The filter lid of our pool robot should latch with a push and open with one hand. Your part is the sliding button with its catch, 30,000 a year.

Datum: x from the middle, y rearward, z up from the pool floor. The lid is 2.5 mm thick, top z 192. Its window is x ±11.3, y -93.3 to -73.2. Two 6 mm posts hang from it at (±14.5, -64) down to z 181, where a tray closes the chamber, x ±22.9 wide.

The button slides 5.5 mm rearward to open. A 5.5 mm spring along y at z 185.6 pushes it forward; the spring spans y -76 to -58 when shut, and its rear end rests on the lid.

The catch grips under the deck: edge y -100.4, underside z 165.5, opening x ±9.8 back to y -90.9, top edge bevelled. Upside down with a full basket it holds 15 N. Wet, sandy, wet fingers.

Pad, slide and catch are one acetal piece, because acetal slides on the lid without grease and springs back from knocks.

The slide is a 2.2 mm plate. Two slots, 6.6 mm wide, run on the lid's posts and guide it, and a trough holds the spring.

The catch reaches down through the deck and hooks 2.8 mm under its edge. The 5.5 mm travel clears that with 2.7 mm to spare, so a little sand won't keep it shut. Below the hook a ramp runs back 5 mm over about 7 mm of height. It meets the bevelled edge and pushes the button aside, so the lid shuts with a push.

The shank is 3 mm thick and some 18 mm wide, plenty for 15 N.

The pad stands 8 mm above the lid, with three ridges, so wet fingers can pinch it and lift the lid by it. The hook lies ahead of the plate and the shank leans 4°, so two mould halves form it without a slide.

The part in build123d (millimetres):

```python
"""Lid button."""

import math
from build123d import *

WALL = 2.5
DRAFT = 1  # degrees, on walls
RIB_DRAFT = 0.6  # degrees, on ribs, bosses and bores
SHUT_OFF = 4  # degrees, where the halves of a mould slide shut on each other


def mirrored(*spots):
    return [(side * x, y) for x, y in spots for side in (1, -1)]


DECK_Z = 168
TOP_Z = 192
LATCH_Y, LATCH_TRAVEL, LATCH_BITE, LATCH_X, LATCH_END = -100, 5.5, 2.8, 22, -55
LATCH_SCREWS = mirrored((14.5, -64))
LATCH_LOW = 181
THUMB_X, THUMB_Y, THUMB_TOP = 11, (-93, -79), TOP_Z + 8  # high enough to pinch, and to lift the lid by
SPRING_D, SPRING_Y, SPRING_Z = 5.5, (-76, -58), 185.6
CUT = Mode.SUBTRACT


def slope(degrees):
    return math.tan(math.radians(degrees))


def blocks(boxes, root, tip, corner=0.0, mode=Mode.ADD, draft=DRAFT):
    """Pads, ribs or pockets along z. Each box (x0, x1, y0, y1) is their size at the root; they narrow toward the tip."""
    way = 1 if tip > root else -1
    with BuildSketch(Plane((0, 0, root), (1, 0, 0), (0, 0, way))) as plan:
        for x0, x1, y0, y1 in boxes:
            with Locations(((x0 + x1) / 2, way * (y0 + y1) / 2)):
                if corner:
                    RectangleRounded(abs(x1 - x0), abs(y1 - y0), corner)
                else:
                    Rectangle(abs(x1 - x0), abs(y1 - y0))
    extrude(plan.sketch, abs(tip - root), dir=(0, 0, way), taper=draft, mode=mode)


def about(spots, width, length):
    return [(x - width / 2, x + width / 2, y - length / 2, y + length / 2) for x, y in spots]


def outline(plane, points):
    """A closed outline; a third number rounds that corner."""
    with BuildSketch(plane) as sketch:
        with BuildLine():
            Polyline(*[point[:2] for point in points], close=True)
        make_face()
        for x, y, radius in [point for point in points if len(point) > 2]:
            fillet(sketch.vertices().sort_by_distance((x, y, 0))[0], radius)
    return sketch.sketch


UNDER_TOP = TOP_Z - WALL

top, low, half = UNDER_TOP - 0.2, LATCH_LOW + 0.2, SPRING_D / 2 + 0.45
slots = about([(x, y - LATCH_TRAVEL / 2) for x, y in LATCH_SCREWS], 6.6, 6.3 + LATCH_TRAVEL)
bolt = DECK_Z - WALL - 0.3
with BuildPart() as button:
    blocks([(-LATCH_X, LATCH_X, LATCH_Y + 3, LATCH_END)], top, top - 2.2, 2)
    blocks([(x0 - 1.7, x1 + 1.7, y0 - 1.7, y1 + 1.7) for x0, x1, y0, y1 in slots], top - 1, low, 4.6)
    blocks(slots, low - 1, top + 1, 3.1, CUT, RIB_DRAFT)
    blocks([(-half - 1.6, half + 1.6, SPRING_Y[0] - 1.8, LATCH_END - 0.1)], top - 1, low)
    blocks([(-half, half, SPRING_Y[0] - 0.05, LATCH_END + 2)], top + 1, SPRING_Z - SPRING_D / 2 - 0.1, mode=CUT, draft=RIB_DRAFT)
    blocks([(-THUMB_X, THUMB_X, *THUMB_Y)], top - 1, THUMB_TOP, 3, draft=2 * DRAFT)
    blocks([(2 - THUMB_X, THUMB_X - 2, THUMB_Y[0] + 2, THUMB_Y[1] - 2)], top - 3, THUMB_TOP - 2, 1, CUT, 2 * DRAFT)
    blocks(about([(0, THUMB_Y[0] + y) for y in (3.5, 7, 10.5)], 2 * THUMB_X - 6, 1.6), THUMB_TOP - 0.5, THUMB_TOP + 0.8, draft=10)
    hook = [(LATCH_Y + (top - bolt) * slope(SHUT_OFF), top), (LATCH_Y, bolt), (LATCH_Y - 0.4 - LATCH_BITE, bolt), (LATCH_Y - 0.4 - LATCH_BITE, bolt - 0.7), (LATCH_Y + 1.8, bolt - 7.6), (LATCH_Y + 2.8, bolt - 7.6), (LATCH_Y + 4.7, top)]
    with BuildPart(mode=Mode.PRIVATE) as catch:
        extrude(outline(Plane.YZ, hook), 10, both=True)
        blocks([(-9, 9, LATCH_Y - 10, LATCH_Y + 10)], top, bolt - 8, mode=Mode.INTERSECT)
    add(catch.part)

result = button.part
```
